Please design the threaded seat for the screws on which a drone's arms fold. It sits in an aluminium boss that can be bored up to 10 mm wide and 11.5 deep, measured from the mouth. Below that the boss has a 5.5 mm hole for the screw's tip.

Most of the screws have a shoulder of 5.97 mm, then 8 mm of M5 thread. The shoulder should stand about 5 mm deep and seat firmly. The others are plain M5. Tightening torque is 4 N m. In the hardest manoeuvre a shoulder is pushed sideways with up to 1.1 kN, by a frame plate whose middle is 3.15 mm outside the boss's mouth.

After assembly the arm's 1.2 mm wall covers the mouth, with a 6.2 mm hole for the screw. The drone works outdoors. We use 2,400 a year.

The seat decides the material. At 4 N m an M5 screw pulls with roughly 4 kN, and the ring between the 6 mm shoulder and the 5 mm thread has only 8.6 mm². That is over 460 MPa, which would crush aluminium, so the bush is turned from quenched and tempered 42CrMo4 and zinc-plated against rust.

It is 9 mm in diameter, which leaves 1.5 mm of wall around the shoulder's bore, and 11.5 long to use the full depth. The bore for the shoulder is 4.8 mm deep, and 6.7 mm of M5 thread remains below it. Sideways, 1.1 kN on 6 × 4.8 mm is 38 MPa on average. But the force acts 3.15 mm outside the mouth and tilts the shoulder, so the pressure at the mouth can reach 38.2 × (4 + 6 × 3.15 / 4.8) = 303 MPa. The steel yields at 750 MPa or more, so it bears that too. The arm's wall overlaps the rim by 1.4 mm all round, so the bush can't be pulled out even if its glue lets go. Both ends have 0.3 mm chamfers.

The part in FreeCAD (millimetres):

```python
"""Root bush. Its mouth lies on z = 0. It gives a screw a steel thread and seat, and is shut in by the arm's wall."""

import FreeCAD as App
import Part
from FreeCAD import Vector

BUSH_D, BUSH_L, BUSH_SEAT = 9, 11.5, 4.8  # a steel bush in each root boss; a screw's shoulder stands this deep in it
SHOULDER_D = 6
BREAK = 0.3

bush = Part.makeCylinder(BUSH_D / 2, BUSH_L, Vector(0, 0, -BUSH_L))
bush = bush.makeChamfer(BREAK, [e for e in bush.Edges if isinstance(e.Curve, Part.Circle)])
bush = bush.cut(Part.makeCylinder(2.5, BUSH_L + 2, Vector(0, 0, -BUSH_L - 1)))
bush = bush.cut(Part.makeCylinder(SHOULDER_D / 2, BUSH_SEAT + 1, Vector(0, 0, -BUSH_SEAT)))

result = bush
Part.show(result)
```
